A servo sits in the left tail panel of our drone, screwed to a removable cover in the lower skin. The 0.8 mm plastic skin cannot hold screws, so the opening needs a frame inside.

Datum: the middle of the servo's arm, on the servo's axis, which runs along the span in the panel's chord plane. The opening runs from 50 mm toward the boom to 17 toward the apex, and from 20 ahead to 40 aft, plus 0.3 all round, with R5.3 corners. The skin's inside is 11.6 mm below the axis at the front edge and 9.4 at the rear. The cover lies flush and reaches 1.2 mm inside the skin. Its four 2.9 × 9.5 tapping screws stand at 45.5 toward the boom and 12.5 toward the apex, each 13 ahead and 33 aft. The servo, 42 along the span by 48 along the chord, passes through. Surrounding foam leaves 77 × 70 mm.

At stall the rod pulls with 77 N, fore or aft, 26 mm below the axis and 4.5 toward the apex. 100 a year.

The frame spreads four screws' load into a thin skin, so what matters is glued area and thread length. It overlaps the skin by 3.7 mm all round the opening and follows its curve. At 75 × 68 mm it stays 1 mm clear of the foam on each side.

It reaches 4 mm in from the skin. A rebate takes the cover's edge, and about 2.8 mm remains under it as a ledge, so the cover seats flush without resting on the skin. The ledge is wider at the two ends, where the screws are, and leaves a 50 × 52 mm window for the servo.

A plate this thin would give a tapping screw little hold. Four 6.6 mm bosses therefore rise into the panel, with 2.3 mm pilot holes that take the screw's full length. Shared by four screws, 77 N is about 19 N each on average. But the rod pulls 21 mm to the apex side of the screws' middle and about 17 mm outside the ledge, so a screw at the apex end takes up to 29 N sideways and 14 N of pull. With 5.5 mm of full thread in the boss, it holds 500 N at only 10 MPa of shear in the plastic. A curved ledge with bosses suits powder printing in PA12, which needs no tool.

CAD program (CadQuery, mm):

```python
"""Left tail servo frame."""

import math
import cadquery as cq

BOND = 0.18  # glue line between two half shells
GLUE = 0.15  # glue line between a skin and what lies in it
PILOT = 2.3
SKIN = 0.8  # of wing, tail and control surfaces
TAIL_CHORD, TAIL_HALF, TAIL_CREST = 230, 11.5, 0.3
TAIL_HINGE_Y = 161
ROD = 75
BAY_X, BAY_Y, BAY_SCREWS, BAY_FRAME_T = (-50, 17), (-20, 40), ((-45.5, 12.5), (-13, 33)), 4
BAY_SIZE = BAY_X[1] - BAY_X[0], BAY_Y[1] - BAY_Y[0]
BAY_MIDDLE = sum(BAY_X) / 2, sum(BAY_Y) / 2


def rise(y):
    """How far the skin's inside stands off the chord plane."""
    v, c = y / TAIL_CHORD, TAIL_CREST
    return BOND / 2 + TAIL_HALF * (v / c) ** 0.5 * ((1 - v) / (1 - c)) ** (0.5 * (1 - c) / c)


COVER_IN = 1.2  # how far the cover stands inside the skin
BAY_HOLES = [(x, y) for x in BAY_SCREWS[0] for y in BAY_SCREWS[1]]


def underside(y, off):
    """z of the surface that lies off outside the lower skin's inside, y from the servo's axis."""
    y += TAIL_HINGE_Y - ROD
    slope = (rise(y + 0.05) - rise(y - 0.05)) / 0.1
    return -(rise(y) + off * math.hypot(1, slope))


def bay_block(width, length, radius):
    """A block with rounded corners, down from the chord plane in the middle of the bay."""
    return cq.Workplane("XY").center(*BAY_MIDDLE).rect(width, length).extrude(-20).edges("|Z").fillet(radius)


def bay_layer(outer, inner, grow):
    """The layer between two offsets of the lower skin, over the bay's opening grown by grow."""
    start, end = BAY_Y[0] - 12, BAY_Y[1] + 12
    ys = [start + (end - start) * k / 8 for k in range(9)]
    low = [(y, underside(y, outer)) for y in ys]
    high = [(y, underside(y, inner)) for y in reversed(ys)]
    skin = (
        cq.Workplane("YZ", origin=(BAY_X[0] - 12, 0, 0))
        .spline(low, parameters=list(range(9)))
        .lineTo(*high[0])
        .spline(high[1:], parameters=list(range(9)), includeCurrent=True)
        .close()
        .extrude(BAY_SIZE[0] + 24)
    )
    return bay_block(BAY_SIZE[0] + 2 * grow, BAY_SIZE[1] + 2 * grow, 5 + grow).intersect(skin)


def bay_screw(x, y):
    """Where the head of a cover screw seats."""
    return cq.Vector(x, y, underside(y, SKIN - 0.4))


frame = bay_layer(-GLUE, -BAY_FRAME_T, 4)
for at in BAY_HOLES:
    seat = bay_screw(*at) + cq.Vector(0, 0, 2.5)
    frame = frame.union(cq.Workplane("XY", origin=seat.toTuple()).circle(3.3).extrude(8.5))

window = (
    cq.Workplane("XY")
    .center(*BAY_MIDDLE)
    .rect(BAY_SIZE[0] - 17, BAY_SIZE[1] - 8)
    .extrude(20, both=True)
    .edges("|Z")
    .fillet(2)
)
pilots = cq.Workplane("XY").pushPoints(BAY_HOLES).circle(PILOT / 2).extrude(20, both=True)

result = frame.cut(bay_layer(2, -COVER_IN - 0.03, 0.3)).cut(window).cut(pilots)
```
